Four lead-acid blocks, 6.5 kg each, ride in a cart's cabinet and mustn't jump or tip when the cart meets its buffers at 14 m/s².

- Datum: the middle of the pack, on the cabinet's floor; x along the pack.
- The blocks stand two by two, 363 mm long in x and 155 mm across, in a tray 369 mm long with an 18 mm edge. Their tops are at 170.2 mm, give or take a millimetre.
- Terminals stand 61 mm either side of the pack's long centreline, 4 mm proud, and are live.
- Two M6 studs, 16 mm long, rise from the floor at x ±199.5.
- One person changes the blocks from above with a spanner.
- Acid mist and damp are possible. 300 a year.

One strap along the centreline reaches over all four blocks, since it lies over the joint between the two rows; it touches all four only where neighbours across the joint are level. At 25 mm wide it stays far from the terminals once it is in place. Lifted in or out, though, bare steel could bridge a block's two terminals, which are 136 mm apart, and short the block. So a polyolefin heat-shrink sleeve, 25 mm across as bought and about 0.7 mm thick once shrunk, covers the top, and the legs down to 25 mm above the floor, clear of the tray's edge. It is slid on over a foot after plating; the strap's edges are deburred first, so that they don't cut it. The ends stay bare for the nuts: each is too short to bridge a block, and they are 371 mm apart, while the pack's farthest terminals span 353 mm over their posts. If the sleeve is torn, the terminals are covered with rubber caps before the strap is lifted. The pack's in-line fuse is stuck on top of the strap, so its designer is asked for an adhesive that holds on polyolefin. The strap is a hat folded from 1.9 mm S235, with the feet bent first, and zinc plated against damp.

The legs are 371.1 mm apart inside, so they pass the tray with 1 mm a side. Resting on the blocks, the strap holds its feet 3 mm above the floor; its legs are 0.7 mm longer to make room for the sleeve. Tightening the nuts draws the feet down and springs the strap onto the blocks, whether the pack as a whole stands high or low. But the strap is stiff across its width: where neighbours across the joint differ, by up to 2 mm, it bears on the high one only, and the low one can rise or tip by that much before the strap stops it. So a low block must first be packed up with plastic sheet under its whole base, until it is level with its neighbour. The model doesn't yet have this packing; it has only the strap. About 270 N a side is estimated at two thirds of a turn past snug; this is to be tested. The tray's edge takes the sideways push.

Holes of 8.5 mm let the feet find the M6 studs and shift as they are drawn down.

CAD program (OpenSCAD, mm):

```openscad
// Battery strap.

$fn = 96;

THIN = 1.21;
SHEET = 1.9;
SHEET_R = 2;
DECK_Z = 264;
FLOOR_Z = DECK_Z + SHEET;
CELL_L = 181;
CELL_H = 170;
POST_H = 4;
TRAY_L = 2 * CELL_L + 7;
PAD_T = 3;
CELL_Z = FLOOR_Z + THIN + PAD_T;
STRAP_W = 25;
STRAP_FOOT = 20;
STRAP_SPAN = TRAY_L + 4;
STRAP_SLEEVE = 0.7;  // wall of the heat-shrink sleeve, which lies between strap and blocks and isn't drawn
STRAP_H = CELL_Z + CELL_H - POST_H - FLOOR_Z + STRAP_SLEEVE;
STRAP_STUD = STRAP_SPAN / 2 + 13;
STRAP_HOLE = 8.5;
STRAP_DRAW = 3;
eps = 0.01;

// Points of an arc around the centre c, from angle a to angle b.
function arc(c, r, a, b) =
    let (n = ceil($fn * abs(b - a) / 360))
    [for (i = [0:n]) let (w = a + (b - a) * i / n) c + r * [cos(w), sin(w)]];

// The section of the strap's right half, folded with the inside radius SHEET_R.
module strap_half() {
    top = [STRAP_SPAN / 2 - SHEET / 2 - SHEET_R, STRAP_H - SHEET_R];
    foot = [STRAP_SPAN / 2 + SHEET / 2 + SHEET_R, STRAP_DRAW + SHEET + SHEET_R];
    end = STRAP_SPAN / 2 + STRAP_FOOT + 2;
    polygon(concat(
        [[-eps, STRAP_H + SHEET]],
        arc(top, SHEET_R + SHEET, 90, 0),
        arc(foot, SHEET_R, 180, 270),
        [[end, STRAP_DRAW + SHEET], [end, STRAP_DRAW]],
        arc(foot, SHEET_R + SHEET, 270, 180),
        arc(top, SHEET_R, 0, 90),
        [[-eps, STRAP_H]]
    ));
}

module strap() {
    difference() {
        rotate([90, 0, 0])
            linear_extrude(height = STRAP_W, center = true) {
                strap_half();
                mirror([1, 0]) strap_half();
            }
        for (x = [-STRAP_STUD, STRAP_STUD])
            translate([x, 0, STRAP_DRAW - eps])
                cylinder(d = STRAP_HOLE, h = SHEET + 2 * eps);
    }
}

strap();
```
